- Anchors one of the four swing bolts that clamp a vacuum oven's door. It is joined permanently to the side of the chamber's flange, a 304L bar 70 deep from seal face to back.
- **Pivot:** a vertical pin of 12, 31 out from the flange's side and 32 behind the seal face. The pin drops in from above and has to be removable.
- **Bolt:** its eye is 28 across and 16.2 thick, its shank 16. Clamped, it points forward past the door. Released, it swings outward by more than 90° and must then meet a stop.
- **Load:** about 3 kN forward along the bolt.
- **Room:** nothing may pass the seal face or the flange's back.
- Hands work here every batch; surfaces reach 60 °C at most.
- 100 a year.

I mill the clevis from a block of 304L, the flange's own steel, because it is welded there and stays bare beside a clean chamber.

It is a fork of two cheeks joined by a web at the back. The slot is 16.4, which gives the eye 0.2 of play. The web starts 15 behind the pivot, 1 clear of the eye, and doubles as the stop: the shank meets its outer corner after 112°.

The block is 52 high and 52 deep. Its front lies 5 behind the seal face, and its back stays 13 inside the flange. That leaves cheeks 17.8 thick. At their root, 3,000 × 31 / (2 × 17.8 × 52² / 6) = 6 MPa, so the eye and the seam on the flange set the size, not strength.

The pin's hole is reamed through both cheeks after welding, which would otherwise pull them out of line. One end of the hole has a small countersink. Both outer corners are rounded, since hands pass them.

CAD program (CadQuery, mm):

```python
"""Clevis. The origin lies on the pin's axis, at half the block's height; x points to the flange's back, y outward from the flange's side."""

import cadquery as cq

EDGE = 0.5
SHELL_W = 710
CLAMP_Y = 386
PIVOT_D = 12
CLAMP_BASE, CLAMP_OUT = CLAMP_Y - SHELL_W / 2, 16
CLEVIS_FRONT = 27
CLEVIS_BACK = 25
CLEVIS_WEB = 15
CLEVIS_H = 52
CLEVIS_GAP = 16.4
CLEVIS_R = 10

body = (
    cq.Workplane("XY")
    .box(CLEVIS_FRONT + CLEVIS_BACK, CLAMP_BASE + CLAMP_OUT, CLEVIS_H, centered=(False, False, True))
    .translate((-CLEVIS_FRONT, -CLAMP_BASE, 0))
    .edges("|Z and <X and >Y")
    .fillet(2 * CLEVIS_R)
    .edges("|Z and >X and >Y")
    .fillet(CLEVIS_R)
)

gap = (
    cq.Workplane("XY")
    .box(CLEVIS_FRONT + CLEVIS_WEB, CLAMP_BASE + CLAMP_OUT, CLEVIS_GAP, centered=(False, False, True))
    .translate((-CLEVIS_FRONT, -CLAMP_BASE, 0))
)

result = (
    body.cut(gap)
    .faces(">Z")
    .workplane(origin=(0, 0, 0))
    .cskHole(PIVOT_D, PIVOT_D + 2 * EDGE, 90)
)
```
